The strongest objective of a school microscope has its lenses in a sprung inner cell, so that it gives way when a slide is pushed against it. This part is the outer body. Heights are from the turret's seating face, minus toward the specimen.
- Turret: female thread 20.32 mm x 36 threads an inch, 4.5 mm deep; seat recess 23.4 mm across.
- Cell: 9.95 mm across below -20; flange 13.8 mm from -20 to -17. At rest the flange sits at -20. It must lift 2 mm and return to the same place.
- Spring on the flange: 12.6 mm outside, 18.5 mm long when fitted, about 2 N.
- Retainer above the spring: M16 x 0.5 male, 2.5 mm thick, lower face at +1.5.
- The specimen lies at -36. The cell's nose must show.
- No reflections inside. 20,000 a year.

The cell's seat must be square and true to the mounting thread, so this is a turned part, in aluminium 6061 anodised black against stray light.

The bores step down from the threaded end: 16 mm for the retainer, 14 mm for flange and spring, 10 mm for the cell's body. One tool can reach them all from that side in a single chucking. The step from 14 to 10 mm at -20 is the shoulder that the cell returns to. The 10 mm bore guides the cell with 0.05 mm of clearance over 4 mm, and the flange has 0.2 mm in its bore.

Outside, the body is 23 mm across, which enters the turret's recess. From -17 it tapers to 12.5 mm at -24, so the cell's nose stands clear for the last 11 mm. The mounting thread has a 19.2 mm relief next to the shoulder, so that the shoulder pulls up flat. There 1.6 mm of wall remains outside the retainer's thread.

The model, in FreeCAD:

```python
"""Barrel 40x."""

import FreeCAD as App
import Part
from FreeCAD import Vector

RMS_D = 20.32
RMS_RELIEF = 19.2, 0, 1.5  # diameter, from, to
RMS_END = [(23, 0), *[(RMS_RELIEF[0], z) for z in RMS_RELIEF[1:]], (RMS_D, RMS_RELIEF[2]), (RMS_D, 3.6), (19.5, 4)]
RETAINER_D = 16
BARREL_40X = [(12.5, -24), (23, -17), *RMS_END], [(10, -24), (10, -20), (14, -20), (14, -1), (RETAINER_D, -1), (RETAINER_D, 4)]


def turned(outside, inside):
    """A solid of revolution about z from (diameter, z) pairs."""
    profile = [Vector(d / 2, 0, z) for d, z in [*outside, *inside[::-1]]]
    face = Part.Face(Part.makePolygon([*profile, profile[0]]))
    return face.revolve(Vector(0, 0, 0), Vector(0, 0, 1), 360)


result = turned(*BARREL_40X)
Part.show(result)
```
